- Valve plug for a condenser under vacuum. It admits liquid sample, admits air, or shuts both.
- Socket: ground taper 1:10, 18.8 mm at the mouth, 38 mm long, sloping up at 30°.
- Ports in the socket: feed, 7 mm bore, 23 mm inside the mouth, on the underside; air, 3 mm bore, 10 mm inside the mouth, on the upper side.
- Outlet: a flexible feed tube of 5 mm bore pushes onto the plug's inner end and leads to the flask.
- The user must see from the handle which port is open, and turn it with about 150 N mm.
- Full vacuum inside; water, ethanol and acetone; parts may be autoclaved at 121 °C.
- The plug lifts out with its tube for cleaning.
- 3,000 needed yearly.

Ground glass in ground glass, with a film of grease, seals under vacuum and stands every solvent listed. The plug is drawn on the glass lathe from borosilicate tube, annealed, ground and drilled. Air pressure pushes it home with about 0.1 MPa × 277 mm² = 28 N.

It is hollow, with walls of 2 to 2.6 mm along the taper. Two holes lie on the same side: 4 mm at the feed port's depth and 3 mm at the air port's. Since the ports face opposite ways, half a turn changes from feed to air. A quarter turn shuts both and leaves about 7 mm of ground surface between feed hole and port.

The cross handle has a 23 mm arm on the side of the holes and an 11 mm arm opposite. Long arm down feeds, up lets in air.

The inner end is a parallel spigot of 5.2 mm, so the 5 mm tube stretches over it and grips.

CAD program (CadQuery, mm):

```python
"""Stopcock, turned to feed: z runs out along the socket, whose mouth lies at z = 117, and -x is the underside."""

import cadquery as cq

NS19 = 18.8
NS19_L = 38
COCK_MOUTH = 117
FEED_Z = 94
VENT_Z = 107
FEED_BORE = 5
FEED_GRIP = 12


def turned(profile, fillets):
    """The (r, z) profile revolved about z."""
    part = cq.Workplane("XZ").polyline(profile).close().revolve(360, (0, 0), (0, 1))
    for z, r in fillets:
        part = part.edges(cq.selectors.NearestToPointSelector((0, 0, z))).fillet(r)
    return part


def rod(d, x0, x1, z):
    """A cylinder along x at height z."""
    return cq.Workplane("YZ", origin=(x0, 0, z)).circle(d / 2).extrude(x1 - x0)


COCK_TIP, PLUG_D = COCK_MOUTH - NS19_L - 20, NS19 - 0.03  # the plug turns on a film of grease
PLUG_HOLES = [(4, FEED_Z), (3, VENT_Z)]  # on the side of the grip's long arm: down feeds, up lets air in, across shuts both


def stopcock():
    """The feed tube is stretched over the parallel spigot on its tip."""
    small, r = COCK_MOUTH - NS19_L, FEED_BORE / 2
    spigot_top = COCK_TIP + FEED_GRIP + 2
    outer = turned(
        [
            (0, COCK_TIP),
            (r - 0.2, COCK_TIP),
            (r + 0.1, COCK_TIP + 1.5),
            (r + 0.1, spigot_top),
            (PLUG_D / 2 - NS19_L / 20, small),
            (PLUG_D / 2, COCK_MOUTH),
            (PLUG_D / 2, COCK_MOUTH + 2),
            (4.5, COCK_MOUTH + 7),
            (4.5, COCK_MOUTH + 17),
            (0, COCK_MOUTH + 17),
        ],
        [(spigot_top, 2), (COCK_MOUTH + 2, 2), (COCK_MOUTH + 7, 3)],
    )
    inner = turned(
        [
            (0, COCK_TIP - 1),
            (1.3, COCK_TIP - 1),
            (1.6, small - 5),
            (5.5, small + 1),
            (6.8, COCK_MOUTH),
            (2.5, COCK_MOUTH + 5),
            (2.5, COCK_MOUTH + 15),
            (0, COCK_MOUTH + 15),
        ],
        [(COCK_MOUTH, 2)],
    )
    grip = rod(9.4, -23, 11, COCK_MOUTH + 17).edges("%CIRCLE").fillet(3)
    grip_inner = rod(5.4, -21, 9, COCK_MOUTH + 17).edges("%CIRCLE").fillet(1.5)
    return outer.union(grip).cut(inner).cut(grip_inner)


result = stopcock()
for d, z in PLUG_HOLES:
    result = result.cut(rod(d, -12, 0, z))
```
